- Foot plate of a powered leg brace: carries the patient's shoe and ties it to the ankle joint.
- Datum: ankle axis, on the foot's centre line.
- Steel stirrup: 44 wide, 8 thick, crosses under the foot with its top 65 below the datum. M5 threads 16 ahead and behind, 47 to each side. It rises on the outer side; from 66 out the room is its own.
- A flat tread is glued underneath, level with the stirrup's lower face.
- Instep straps: screwed to each side 45 and 110 ahead, 66 below.
- Heel straps: riveted to each side 13 and 26 behind, 46 and 40 below.
- Shoes up to 105 wide.
- Load: 981 N on the ball of the foot, 120 ahead, with the ankle on its stop.
- 120 a year, left and right alike.

The hard case is a whole patient on the ball of the foot. From there to the stirrup's edge it makes about 96 N m, which a flat sole of this thickness would carry badly. So the heel's side walls run forward past the stirrup and taper off toward the ball. With the sole's edge they form two webs 45 high and nearly 4 thick, and see under 40 MPa. The screw holes are stressed more, and have to be tested.

Moulding in PA6-GF30 gives walls, ribs and seats in one piece, and a symmetrical shape lets one tool make both feet. The deck is 3.5 thick over 2 mm ribs that open downward; the tread closes them, except under the toe. All walls have 0.6° of draft.

A groove 44.8 wide takes the stirrup. The four screws stand on solid seats close to the side walls. Between the walls there is 108 for the shoe. The toe curves up so that it doesn't catch in the step.

CAD program (build123d, mm):

```python
"""Foot shell."""

import math
from collections import namedtuple
from functools import cache
from build123d import *

X, Y, Z = Vector(1, 0, 0), Vector(0, 1, 0), Vector(0, 0, 1)
SIDES = (-1, 1)  # left, right
CUT = Mode.SUBTRACT
PITCH = {3: 0.5, 4: 0.7, 5: 0.8, 6: 1, 8: 1.25, 10: 1.5, 12: 1.75, 20: 2.5}
CORE = {3: 2.5, 4: 3.3, 5: 4.2, 6: 5, 8: 6.8, 10: 8.5, 12: 10.2}  # tap drills
CLEAR = {3: 3.4, 4: 4.5, 5: 5.5, 6: 6.6, 8: 9, 10: 11}
COUNTERBORE = {3: 6.5, 4: 8, 5: 10, 6: 11, 8: 15, 10: 18}
SINK = 2.24  # ISO 10642: head over thread
POINT = 0.3  # height of a 118 degree drill point over its diameter
REAMING = 0.2  # what a drill leaves for the reamer
Drilling = namedtuple("Drilling", "kind at along d depth blind sink pitch", defaults=(False, 0, 0))


def sin(degrees):
    return math.sin(math.radians(degrees))


def cos(degrees):
    return math.cos(math.radians(degrees))


def tan(degrees):
    return math.tan(math.radians(degrees))


def plain(points, along, d, depth, blind=False):
    return [Drilling("plain", Vector(p), along, d, depth, blind) for p in points]


def countersunk(points, along, m, depth):
    return [Drilling("countersunk", Vector(p), along, CLEAR[m], depth, False, SINK * m) for p in points]


def thread_of(hole):
    """The screw that passes through a clearance hole."""
    return next(m for m, d in CLEAR.items() if d == hole.d)


def first_drill(hole):
    """Diameter and full depth of the drill that opens a hole."""
    if hole.kind == "tapped":
        d = CORE[hole.d] if hole.pitch == PITCH[hole.d] else hole.d - hole.pitch
        return d, hole.depth + (3 * hole.pitch if hole.blind else 0)
    if hole.kind == "reamed":
        return hole.d - REAMING, hole.depth + (1 if hole.blind else 0)
    return hole.d, hole.depth


def spun(points):
    """A solid of revolution about Z through (radius, z) points."""
    corners = [Vector(r, 0, z) for k, (r, z) in enumerate(points) if (r, z) != points[k - 1]]
    return Solid.revolve(Face(Wire.make_polygon(corners)), 360, Axis.Z)


def drill(holes):
    """Cuts holes into the part in hand; threads are plain, at their major diameter."""
    cutters = []
    for hole in holes:
        r, (d, deep) = hole.d / 2, first_drill(hole)
        mouth = [(r, 0)]
        if hole.kind == "countersunk":
            mouth = [(hole.sink / 2, 0), (r, hole.sink / 2 - r)]
        if hole.kind == "counterbored":
            wide = COUNTERBORE[thread_of(hole)] / 2
            mouth = [(wide, 0), (wide, hole.sink), (r, hole.sink)]
        floor = [(d / 2, hole.depth), (d / 2, deep), (0, deep + POINT * d)] if hole.blind else [(0, hole.depth)]
        cutters.append(Plane(hole.at, z_dir=hole.along) * spun([(0, 0), *mouth, (r, hole.depth), *floor]))
    add(cutters, mode=CUT)


def both(half):
    return -half, half


def outline(*corners):
    """A sketch through (u, v) corners; a third number rounds that corner."""
    with BuildSketch(mode=Mode.PRIVATE) as sketch:
        points = [c[:2] for c in corners]
        turning = sum(a[0] * b[1] - a[1] * b[0] for a, b in zip(points, points[1:] + points[:1]))
        Polygon(*(points if turning > 0 else points[::-1]), align=None)
        for u, v, *radius in corners:
            if radius and radius[0]:
                fillet(sketch.vertices().sort_by_distance((u, v, 0))[0], radius[0])
    return sketch.sketch


def pad(us, vs, radius=0):
    """A rectangular sketch between two u and two v, with round corners."""
    (u0, u1), (v0, v1) = sorted(us), sorted(vs)
    return outline((u0, v0, radius), (u1, v0, radius), (u1, v1, radius), (u0, v1, radius))


def slot(start, end, width):
    """A straight slot between two centres."""
    a, b = Vector(start), Vector(end)
    with BuildSketch(mode=Mode.PRIVATE) as sketch:
        SlotCenterPoint((a + b) / 2, b, width)
    return sketch.sketch


def prism(sketch, axis, ends, mode=Mode.ADD):
    """Extrudes a sketch along X, Y or Z between two ends; the sketch's u and v are the other two axes in order."""
    low, high = sorted(ends)
    plane = Plane.YZ.offset(low) if axis is X else Plane.XZ.offset(-low) if axis is Y else Plane.XY.offset(low)
    extrude(plane * sketch, amount=high - low, dir=axis, mode=mode)


def without(sketch, *windows):
    with BuildSketch(mode=Mode.PRIVATE) as result:
        add(sketch)
        for window in windows:
            add(window, mode=CUT)
    return result.sketch


def frame(origin, x_dir, z_dir):
    return Location(Plane(Vector(origin), x_dir, z_dir))


def spot(place, point):
    return (place * Pos(Vector(point))).position


def side_view(point):
    return point.X, point.Z


STIRRUP_T = 8
STIRRUP_W = 44
SOLE_X = (-195, 100)
SOLE_Y = 58
SOLE_Z = (-73, -60)
TOE_X = -135
HEEL_H, HEEL_WALL, FOOT_DRAFT = 32, 4, 0.6
HEEL_FRONT = (-120, -55)  # the heel's walls run out under the instep band, and carry the sole from the ball of the foot to the stirrup
SOLE_SCREW_X, SOLE_SCREW_Y, SOLE_SEAT_X, SOLE_SEAT_Y = 16, 47, 24, 35  # the sole is screwed to the stirrup on two solid seats, close to those walls
SOLE_DECK, RIB_T, RIB_X = 3.5, 2, (-155, -132, -110, -88, -66, -45, *both(SOLE_SEAT_X), *both(SOLE_SCREW_X), 48, 72)
SOLE_SCREWS = [(x, y) for x in both(SOLE_SCREW_X) for y in both(SOLE_SCREW_Y)]
SOLE_HOLES = countersunk([(x, y, SOLE_Z[1]) for x, y in SOLE_SCREWS], -Z, 5, SOLE_Z[1] - SOLE_Z[0] - STIRRUP_T)
BAND_T = 3
BAND_AT = Vector(-80, 0, -48)
BAND_TILT = 10
BAND_LEG = 40
HEEL_STRAP_AT = Vector(46, 0, -29)
HEEL_STRAP_TILT = 62
HEEL_STRAP_LEG = 46


def flap_place(at, lean, leg, way):
    """The frame of a flap that rises from one side of the sole and leans to the rear."""
    up = Vector(sin(lean), 0, cos(lean))
    return frame(at - up * leg + Y * (way * (SOLE_Y + BAND_T)), up, Y * -way)


BAND_PLACES, HEEL_STRAP_PLACES = ([flap_place(*arch, way) for way in SIDES] for arch in ((BAND_AT, -BAND_TILT, BAND_LEG), (HEEL_STRAP_AT, HEEL_STRAP_TILT, HEEL_STRAP_LEG)))
BAND_SCREWS = [(x, sum(SOLE_Z) / 2 + 0.5) for x in (-110, -45)]
HEEL_RIVET_U = (9, 23)
HEEL_RIVETS = [side_view(spot(HEEL_STRAP_PLACES[0], (u, 0, 0))) for u in HEEL_RIVET_U]


def sole_outline(inward=0.0):
    return slot((SOLE_X[0] + SOLE_Y, 0), (SOLE_X[1] - SOLE_Y, 0), 2 * (SOLE_Y - inward))


FOOT_HOLES = ([h for side in SIDES for h in plain([(x, side * SOLE_Y, z) for x, z in BAND_SCREWS], Y * -side, 2.7, 11, True)
               + plain([(x, side * SOLE_Y, z) for x, z in HEEL_RIVETS], Y * -side, 4.1, 3 * HEEL_WALL)] + SOLE_HOLES)


@cache
def make_foot_shell(drilled=True):
    top, low = Plane.XY.offset(SOLE_Z[1]), Plane.XY.offset(SOLE_Z[0])
    cells = without(sole_outline(HEEL_WALL), pad(SOLE_X, both(RIB_T / 2)), *[pad((x - RIB_T / 2, x + RIB_T / 2), both(SOLE_Y)) for x in RIB_X],
                    *[pad(both(SOLE_SEAT_X), (side * SOLE_SEAT_Y, side * SOLE_Y)) for side in SIDES],
                    *[slot((x, side * (SOLE_Y - 13)), (x, side * SOLE_Y), 6) for x, _ in BAND_SCREWS for side in SIDES])
    with BuildPart() as cup:
        extrude(top * sole_outline(), amount=HEEL_H, taper=FOOT_DRAFT)
        extrude(top.offset(HEEL_H) * sole_outline(HEEL_WALL - HEEL_H * tan(FOOT_DRAFT)), amount=HEEL_H, dir=-Z, taper=FOOT_DRAFT, mode=CUT)
        prism(outline((HEEL_FRONT[0] - 2, SOLE_Z[1]), (200, SOLE_Z[1]), (200, SOLE_Z[1] + HEEL_H), (HEEL_FRONT[1], SOLE_Z[1] + HEEL_H, 40), (HEEL_FRONT[0], SOLE_Z[1] + 5, 3)), Y, both(100), Mode.INTERSECT)
    with BuildPart() as shell:
        extrude(top * sole_outline(), amount=SOLE_Z[1] - SOLE_Z[0], dir=-Z, taper=FOOT_DRAFT)
        extrude(low * cells, amount=SOLE_Z[1] - SOLE_Z[0] - SOLE_DECK, taper=FOOT_DRAFT, mode=CUT)
        prism(outline((TOE_X + 25, SOLE_Z[0] - 5), (TOE_X + 25, SOLE_Z[0]), (TOE_X - 15, SOLE_Z[0], 150), (SOLE_X[0] - 5, SOLE_Z[1] - 3), (SOLE_X[0] - 5, SOLE_Z[0] - 5)), Y, both(100), CUT)  # upturned toe
        extrude(low * pad(both(STIRRUP_W / 2 + 0.4), both(100)), amount=STIRRUP_T, taper=FOOT_DRAFT, mode=CUT)
        add(cup.part)
        drill(FOOT_HOLES if drilled else [hole._replace(kind="plain") for hole in SOLE_HOLES])
    return shell.part


result = make_foot_shell()
```
